- The sole on which a walking exoskeleton's foot rolls.
- Rolling surface: a cylinder of 650 mm radius across the walking direction, with no flat, at least 200 mm long. The study fixes this.
- It bolts under a flat metal plate, 240 × 104 mm with 30 mm corner radii. The plate is 3 mm aluminium, with a window of 128 × 88 mm in its middle and one of 42 × 50 mm toward each end. The foot bears on it only at (±88, ±36) from its middle, so the sole carries the load between these points.
- From the plate's middle, M5 threads stand at (±76, ±36).
- The plate's underside may be at most 30 mm above the floor.
- Load: up to 1,300 N, anywhere from heel edge to toe edge, at every step.
- Dry, level indoor floors. It wears, and the laboratory changes it with a hex key.
- The foot is swung at every step, so mass counts.
- 4 a year, plus spares.

This is a wear part with one exact surface, so it should be cheap to cut and light to swing. MDF has no grain and routs cleanly to the curve. A coat of varnish seals the board's other faces against dust and damp hands; the sole still does not suit wet floors.

Walking asks for a friction coefficient of about 0.2 to 0.3, and smooth varnish on a smooth floor may give no more. Rubber on a dry floor usually gives over 0.5, so the curve is faced with 2 mm of rubber sheet, glued to the unvarnished board and open at the four counterbores. The board's own curve has 648 mm radius: with the sheet, the sole rolls on 650 mm, and the plate stands 27 mm above the floor. The sheet adds about 55 g. The model is the board alone, as it is routed; the sheet is bent onto it and trimmed to its edge.

The block follows the plate's outline and is 25 mm thick at the middle. Over 240 mm the curve rises 11.2 mm, which leaves 13.8 mm at heel and toe.

Four 5.5 mm holes have 16 mm counterbores from below, for large washers that spread the clamp force on the board. The screw heads start about 3 mm inside the board's curve, and so about 5 mm inside the rubber's. Only the 2 mm of rubber may wear away: the sole is changed before board shows, since bare board may slip. Three pockets in the top, 12 and 7 mm deep, save about 60 g and leave some 12 mm of board beneath them. With 1,300 N halfway between the foot's bearing points, 176 mm apart, the board bends with 57 N·m. That is about 10 MPa at the middle pocket, half of the roughly 20 MPa that MDF bears once; how many steps it stands is still to be tested.

The model, in build123d:

```python
"""Rocker."""

from build123d import *

CLEAR = {3: 3.4, 4: 4.5, 5: 5.5, 6: 6.6, 8: 8.4}
CORE_R = 6


def corners(x, y):
    return [(i * x, j * y) for i in (-1, 1) for j in (-1, 1)]


SOLE_R, SOLE_L, SOLE_W, SOLE_T, SOLE_CORNER = 650, 240, 104, 25, 30
SOLE_TREAD = 2  # rubber sheet glued under the board, not drawn; with it the sole rolls on SOLE_R
SOLE_SCREWS, SOLE_SEAT, SOLE_CBORE = corners(76, 36), 12, 16
SOLE_POCKETS = [(0, 76, 60, 12), (-66, 44, 44, 7), (66, 44, 44, 7)]  # x, length, width, depth: 12 of board stay under them
UP = (Align.CENTER, Align.CENTER, Align.MIN)


def sole_plan():
    with BuildSketch() as shape:
        RectangleRounded(SOLE_L, SOLE_W, SOLE_CORNER)
    return shape.sketch


with BuildPart() as rocker:
    extrude(sole_plan(), SOLE_T)
    with BuildSketch(Plane.XZ):
        with Locations((0, SOLE_R - SOLE_TREAD)):
            Circle(SOLE_R - SOLE_TREAD)
    extrude(amount=SOLE_W, both=True, mode=Mode.INTERSECT)
    for x, length, width, depth in SOLE_POCKETS:
        with BuildSketch(Plane.XY.offset(SOLE_T)):
            with Locations((x, 0)):
                RectangleRounded(length, width, CORE_R)
        extrude(amount=-depth, mode=Mode.SUBTRACT)
    with Locations(*SOLE_SCREWS):
        Hole(CLEAR[5] / 2)
        Cylinder(SOLE_CBORE / 2, SOLE_SEAT, align=UP, mode=Mode.SUBTRACT)

result = rocker.part
```
